We need a one-piece wing for a beginner's aircraft of up to 70 g that flies at about 7 m/s. It has no moving surfaces and must level itself. Span limit 550 mm.

Datum: x forward, y left, z up from the fuselage belly. The fuselage is 42 wide, and its slot takes a section from x 1 to −88, nose z 39, tail z 35, 10 thick, 3% camber. The wing slides in from the left. A keyway under the slot, 8.6 wide at x −48 with its floor at z 31.7, ends in a shoulder at y 15.

Two motors, Ø7 × 20, have their front faces at x 4, y ±70, z 43. Each has two 1 mm leads and a 4.2 × 4 plug, which must reach the fuselage side near x −20. The right propeller has one pip per blade and the left one two; fitters must not mix them up.

Expect grass landings and 20,000 wings a year.

Moulded EPP bead foam gives a light wing that can give and recover in grass landings. The 480 mm span gives about 0.038 m², so 70 g at 7 m/s needs a lift coefficient of 0.69 / (30 × 0.038) = 0.60.

With no ailerons, the tips do the levelling. They rise 24 mm, 18 mm of it in the last 50 mm of each side. The trailing edge is 3.2 mm thick over most of the span so that the beads fill it.

A lug under the left root meets the keyway's shoulder and centres the wing. Slides from ahead form the two 7 mm motor seats. A window in each seat's floor, 8 × 5.6 mm, lets the plug drop through. The leads then lie side by side in a 2.4 mm slit underneath.

One dimple under the right wing and two under the left match the propellers' pips. The top carries moulded outlines of ailerons, 0.5 mm deep.

The model, in CadQuery:

```python
"""Wing."""

import math
import cadquery as cq

WING = [  # y, leading edge, trailing edge, their heights, thickness
    (0, 1, -88, 39, 35, 10), (25, 1, -88, 39, 35, 10), (70, 1, -87, 39.5, 36, 10), (125, -1, -85, 41, 38.5, 9.5), (165, -5, -84, 43, 41, 9),
    (190, -12, -84, 45, 43, 8), (210, -21, -85, 49, 47, 7), (224, -32, -87, 54.5, 52.5, 6.5), (234, -47, -88, 59.5, 58, 5.5),
    (238, -61, -89, 62, 60.5, 5), (240, -78, -90, 63, 62, 4.5)]
CAMBER, EDGE = 0.03, 3.2  # the wing's camber; trailing edges are as thick as foam fills
WING_LUG = (-48, 15, 32, 37)
LUG_L = 8
LUG_W = 10
AILERON_Y, AILERON_X, LINE_W, LINE_DEEP = (32, 150), (-72, -70), 1, 0.5  # moulded outlines of false ailerons
FOAM_DRAFT = 1.5
WIRE_X, SLIT_W, SLIT_FROM, SLIT_TOP = -18.5, 2.4, 24, 38  # lead slits under the wing
LEAD_POCKET, LEAD_POCKET_TOP = (5, 11), 42  # behind each motor
PLUG_WINDOW = (8, 5.6)  # in the floor of each motor's seat: its plug drops straight through, and the can then covers it
DIMPLE_D, DIMPLE_AT, DIMPLE_PITCH = 3, (-8, 60, 37), 6  # under the wing, as many as each blade of its propeller has pips
MOTOR_X, MOTOR_Y, MOTOR_Z = 4, 70, 43  # middle of the can's front face
MOTOR_D = 7
MOTOR_L = 20
PIPS = {1: 1, -1: 2}
tan = lambda degrees: math.tan(math.radians(degrees))
cos = lambda degrees: math.cos(math.radians(degrees))


def eased(rows, count):
    """Rows at even steps, on curves that pass through the given ones and never overshoot them."""
    steps = [math.hypot(b[0] - a[0], max(abs(v - u) for u, v in zip(a[1:], b[1:]))) for a, b in zip(rows, rows[1:])]
    rates = [[(v - u) / h for u, v in zip(a, b)] for a, b, h in zip(rows, rows[1:], steps)]
    slopes = [rates[0], *([2 * p * q / (p + q) if p * q > 0 else 0 for p, q in zip(a, b)] for a, b in zip(rates, rates[1:])), rates[-1]]
    out = []
    for i in range(count):
        s, k = i * sum(steps) / (count - 1), 0
        while k < len(steps) - 1 and s > steps[k]:
            s, k = s - steps[k], k + 1
        t, h = s / steps[k], steps[k]
        out.append([(1 + 2 * t) * (1 - t) ** 2 * a + t * (1 - t) ** 2 * h * p + t * t * (3 - 2 * t) * b + t * t * (t - 1) * h * q
                    for a, b, p, q in zip(rows[k], rows[k + 1], slopes[k], slopes[k + 1])])
    return out


def both_sides(half):
    return [[-r[0], *r[1:]] for r in half[:0:-1]] + half


def drafted(length, width, radius, at, height, draft):
    """A block with round corners that stands on `at`; a positive draft narrows it toward its far end."""
    less = abs(height) * tan(draft)
    near = cq.Sketch().rect(length, width).vertices().fillet(radius)
    far = cq.Sketch().rect(length - 2 * less, width - 2 * less).vertices().fillet(radius - less)
    return (
        cq.Workplane("XY")
        .placeSketch(near, far.moved(cq.Location((0, 0, height))))
        .loft(ruled=True)
        .translate(at)
    )


def peg(diameter, at, height, draft):
    """A round boss or core pin that stands on `at`; a positive draft narrows it toward its far end."""
    return cq.Solid.makeCone(
        diameter / 2, diameter / 2 - abs(height) * tan(draft), abs(height),
        cq.Vector(*at), cq.Vector(0, 0, math.copysign(1, height)))


def aerofoil(y, nose, tail, nose_z, tail_z, thick, camber=0.0, edge=EDGE):
    """A four-digit NACA section with a blunt trailing edge."""
    def point(k):
        s = 1 - cos(15 * k)
        half = 5 * (0.2969 * s ** 0.5 - 0.126 * s - 0.3516 * s ** 2 + 0.2843 * s ** 3 - 0.1036 * s ** 4) * (thick - 0.3 * edge) + edge / 2 * s
        line = nose_z + (tail_z - nose_z) * s + 4 * camber * (nose - tail) * s * (1 - s)
        return cq.Vector(nose + (tail - nose) * s, y, line + math.copysign(half, k))
    points = [point(k) for k in range(-6, 7)]
    return cq.Wire.assembleEdges([
        cq.Edge.makeSpline(points, parameters=list(range(13))),
        cq.Edge.makeLine(points[-1], points[0])])


def wing_rows():
    return both_sides(eased(WING, 26))


def wing_skin():
    """Where the tips curl up, the trailing edge keeps its thickness square to the skin."""
    rows = wing_rows()
    slopes = [(b[4] - a[4]) / (b[0] - a[0]) for a, b in zip([rows[0], *rows], [*rows[1:], rows[-1]])]
    sections = [aerofoil(*r, CAMBER, edge=EDGE * math.hypot(1, slope)) for r, slope in zip(rows, slopes)]
    return cq.Workplane(obj=cq.Solid.makeLoft(sections))


def lug(x, face, foot, root):
    """The stop under the left root of the wing."""
    return drafted(LUG_L, LUG_W, 1, (x, face + LUG_W / 2, root), foot - root, FOAM_DRAFT)


def flap_lines(skin, span, hinge, aft, base):
    """The ribs of the mould that press the outline of a false flap into the top of each side."""
    (y0, y1), (x0, x1) = span, hinge
    return (
        cq.Workplane("XY", origin=(0, 0, base))
        .polyline([(aft, y0), (x0, y0), (x1, y1), (aft, y1), (aft, y1 - LINE_W), (x1 - LINE_W, y1 - LINE_W), (x0 - LINE_W, y0 + LINE_W), (aft, y0 + LINE_W)])
        .close()
        .extrude(12)
        .mirror("XZ", union=True)
        .cut(skin.translate((0, 0, -LINE_DEEP)))
        .solids()
        .filter(lambda rib: rib.BoundingBox().zmax > base + 11)
    )


def lead_ways():
    """The slit under each wing, the pocket behind its motor, and the window for the plug."""
    slit = drafted(SLIT_W, MOTOR_Y - SLIT_FROM, 1, (WIRE_X, (MOTOR_Y + SLIT_FROM) / 2, SLIT_TOP), -6, -FOAM_DRAFT)
    pocket = drafted(*LEAD_POCKET, 1, (WIRE_X + 0.2, MOTOR_Y, LEAD_POCKET_TOP), -11, -FOAM_DRAFT)
    window = drafted(*PLUG_WINDOW, 0.5, (WIRE_X + PLUG_WINDOW[0] / 2, MOTOR_Y, LEAD_POCKET_TOP), -11, -FOAM_DRAFT)
    return slit.union(pocket).union(window).mirror("XZ", union=True)


def dimples():
    x, y, z = DIMPLE_AT
    return cq.Compound.makeCompound(
        [peg(DIMPLE_D, (x, -hand * (y - k * DIMPLE_PITCH), z), -4, -10) for hand, count in PIPS.items() for k in range(count)])


def motor_seats(beyond=2):
    return (
        cq.Workplane("YZ", origin=(MOTOR_X - MOTOR_L, 0, MOTOR_Z))
        .pushPoints([(-MOTOR_Y, 0), (MOTOR_Y, 0)])
        .circle(MOTOR_D / 2)
        .extrude(MOTOR_L + beyond)
    )


def wing_blank():
    """The wing without its motor seats."""
    skin = wing_skin()
    aileron_lines = flap_lines(skin, AILERON_Y, AILERON_X, WING[0][2] + 6, WING[2][4])
    return skin.union(lug(*WING_LUG)).cut(aileron_lines).cut(lead_ways()).cut(dimples())


result = wing_blank().cut(motor_seats())
```
